Please design the lid of the cell compartment in a cat toy with a round, tapered body. One finger opens it, without tools.

x runs forward from the body's rear end, z up from its axis.
- Skin radius: 35.1 at x = 23, 37.5 at 39, 34 at 60, 26 at 80.
- Opening: x = 19.8 to 83.2, 42.4 wide, corners 4.2; ledge 1.95 under the skin back of x = 29.
- Front: the 2 mm shell wall can be hooked from inside, in pockets 5.6 wide, 5.8 each side of the middle, to x = 86.
- Rear: finger recess 17 wide from x = 4.4 to 21, roof at z = −16.2. Two lugs, tops at z = −24.1, x = 10.2 to 14.5, start 6 off the middle.
- Three 10.5 mm cells, axes at z = −15.5, 11.6 apart, centred on x = 54.

The toy stands on this lid, at x = 50, when a cat lands on it with 100 N. 100,000 a year; no slides in the mould.

The lid is part of the surface that the toy stands on, so its 1.9 mm panel follows the skin, with a 0.2 mm gap round it. The panel alone would sag under 100 N. Two ribs at x = 42 and 62, either side of the floor contact, reach up to the cells and pass the load on. Their section carries an average of only 100 / (2 × 0.9 × 28) = 2 MPa, but the round cells touch each rib on just three lines, 0.9 mm long. The rib at x = 42 is nearer the floor contact and takes 100 × 12 / 20 = 60 N, or 60 / (3 × 0.9) = 22 N/mm on each line, which peaks at about 60 MPa. In so narrow a contact ABS begins to yield at about 70 MPa, so the ribs hold; a cell that takes more than its third may leave a slight dent.

Moulded ABS gives a springy latch in one piece with the lid. Two tabs hook 2 mm behind the front wall. At the rear a 1.1 mm strip loops up and back down to a finger grip, and its shoulders catch over the lugs. Clearing a lug takes about 0.8 mm, and both legs of the loop share that bend. Small ribs stop the grip after 2 mm, before the loop is overbent.

The loop opens downward, so the mould needs no slide. The shoulders sit 0.5 mm above the lugs, so that the latch clicks home.

The part in CadQuery (millimetres):

```python
"""Battery door."""

import math
import cadquery as cq

DRAFT = 0.6
SLOPE = math.tan(math.radians(DRAFT))
BEYOND = 40  # ribs start this far below the axis, and are trimmed to the panel
PROFILE = [(0, 0), (3, 14.5), (11, 27.7), (23, 35.1), (39, 37.5), (60, 34), (80, 26), (100, 16.3), (119, 5)]
BODY_R = PROFILE[4][1]
SNOUT_ANGLE = 33
WALL = 2
RIB = 1.2
DOOR_X0 = 20
DOOR_X1 = 83
DOOR_W = 42
DOOR_CORNER = 4
DOOR_T = 1.9
RECESS_X0 = 4.4
LATCH_W, LATCH_T, LATCH_R, LATCH_TOP_Z, LATCH_LEAN = 16, 1.1, 1.5, -17, 24
GRIP_W, GRIP_Z, GRIP_STOP_Y = 11, -28.5, 3
LUG_Z = -23.6
TAB_Y, TAB_W, TAB_X0, TAB_X1, TAB_T, TAB_PLAY = 5.8, 5, 80.5, 85.2, 1.4, 0.15
CELL_RIB_XS, CELL_RIB_W = (42, 62), 28
CELL_ROOM = 10.6
CELL_Z = -15.5
CEILING_Z = CELL_Z + CELL_ROOM / 2


def upright(x, y, root, tip):
    return cq.Plane((x, y, root), (1, 0, 0), (0, 0, tip - root))


def block(xs, ys, root, tip, corner=0):
    """A rib, pad or pocket along z that spans xs and ys at its tip, and is drafted toward its root."""
    grow = abs(tip - root) * SLOPE
    size = abs(xs[1] - xs[0]) + 2 * grow, abs(ys[1] - ys[0]) + 2 * grow
    foot = cq.Sketch().rect(*size)
    if corner:
        foot = foot.vertices().fillet(corner + grow)
    return (
        cq.Workplane(upright(sum(xs) / 2, sum(ys) / 2, root, tip))
        .placeSketch(foot)
        .extrude(abs(tip - root), taper=DRAFT)
    )


def about(middle, width):
    return middle - width / 2, middle + width / 2


SKIN_TANGENTS = [
    cq.Vector(0, 1),
    cq.Vector(math.cos(math.radians(SNOUT_ANGLE)), -math.sin(math.radians(SNOUT_ANGLE))),
]
SKIN_LINE = cq.Edge.makeSpline([cq.Vector(*p) for p in PROFILE], tangents=SKIN_TANGENTS, scale=False)


def inside(t, inset):
    """The point at t along the skin line, moved inward."""
    point, tangent = SKIN_LINE.positionAt(t), SKIN_LINE.tangentAt(t)
    return point.x + tangent.y * inset, point.y - tangent.x * inset


def teardrop(inset):
    """The solid body, inset from the skin."""
    points = [inside(k / 24, inset) for k in range(25)] if inset else PROFILE
    return (
        cq.Workplane("XZ")
        .spline(points, tangents=SKIN_TANGENTS, scale=False)
        .lineTo(points[-1][0], 0)
        .close()
        .revolve(360, (0, 0, 0), (1, 0, 0))
    )


LATCH_X = DOOR_X0 + 0.1 - LATCH_T / 2  # middle of the latch's fixed leg
LATCH_BEND = (LATCH_X - LATCH_R, LATCH_TOP_Z - LATCH_T / 2 - LATCH_R)


def latch_loop(r):
    """The latch's loop, filled out to the radius r about its bend."""
    (x, z), lean = LATCH_BEND, math.radians(LATCH_LEAN)
    start, leave = (x + r, z), (x - r * math.cos(lean), z + r * math.sin(lean))
    return (
        cq.Workplane("XZ")
        .moveTo(*start)
        .threePointArc((x, z + r), leave)
        .lineTo(leave[0] - (leave[1] + BEYOND) * math.tan(lean), -BEYOND)
        .lineTo(start[0] + (z + BEYOND) * SLOPE, -BEYOND)
        .close()
        .extrude(LATCH_W / 2, both=True)
    )


def door_panel():
    return (
        block((DOOR_X0, DOOR_X1), about(0, DOOR_W), -BEYOND, CEILING_Z, DOOR_CORNER)
        .intersect(teardrop(0))
        .cut(teardrop(DOOR_T))
    )


def make_battery_door():
    latch = latch_loop(LATCH_R + LATCH_T / 2).cut(latch_loop(LATCH_R - LATCH_T / 2))
    # two ribs on the free leg meet the fixed leg after 2 mm, before the loop is overbent
    for side in (1, -1):
        stop = block(
            (RECESS_X0, LATCH_BEND[0] - LATCH_R + LATCH_T / 2 - 0.15),
            about(side * GRIP_STOP_Y, LATCH_T),
            LATCH_BEND[1],
            GRIP_Z,
        )
        latch = latch.union(stop.intersect(latch_loop(LATCH_R)))
    latch = latch.intersect(block(about(LATCH_BEND[0], DOOR_W), about(0, LATCH_W - 0.5), -BEYOND, LATCH_TOP_Z + 1))
    # the free leg narrows to a finger grip, and its shoulders end 0.5 above the lugs
    for side in (1, -1):
        latch = latch.cut(block((0, LATCH_BEND[0]), (side * (GRIP_W / 2 + 0.2), side * LATCH_W), -BEYOND, LUG_Z))
    latch = latch.cut(block((0, LATCH_BEND[0]), about(0, 2 * LATCH_W), -BEYOND, GRIP_Z))
    latch = latch.intersect(teardrop(0.3))

    tabs = block((TAB_X0, TAB_X1), about(TAB_Y, TAB_W), -BODY_R, CELL_Z)
    tabs = tabs.union(block((TAB_X0, TAB_X1), about(-TAB_Y, TAB_W), -BODY_R, CELL_Z))
    tabs = tabs.intersect(teardrop(WALL + TAB_PLAY))
    for side in (1, -1):
        tabs = tabs.union(block((TAB_X0 - 0.2, DOOR_X1), about(side * TAB_Y, TAB_W), -BEYOND, CEILING_Z))
    tabs = tabs.cut(teardrop(WALL + TAB_T))

    door = tabs
    for x in CELL_RIB_XS:
        door = door.union(block(about(x, RIB - 0.3), about(0, CELL_RIB_W), -BEYOND, CELL_Z - CELL_ROOM / 2))
    return door.intersect(teardrop(DOOR_T / 2)).union(door_panel()).union(latch)


result = make_battery_door()
```
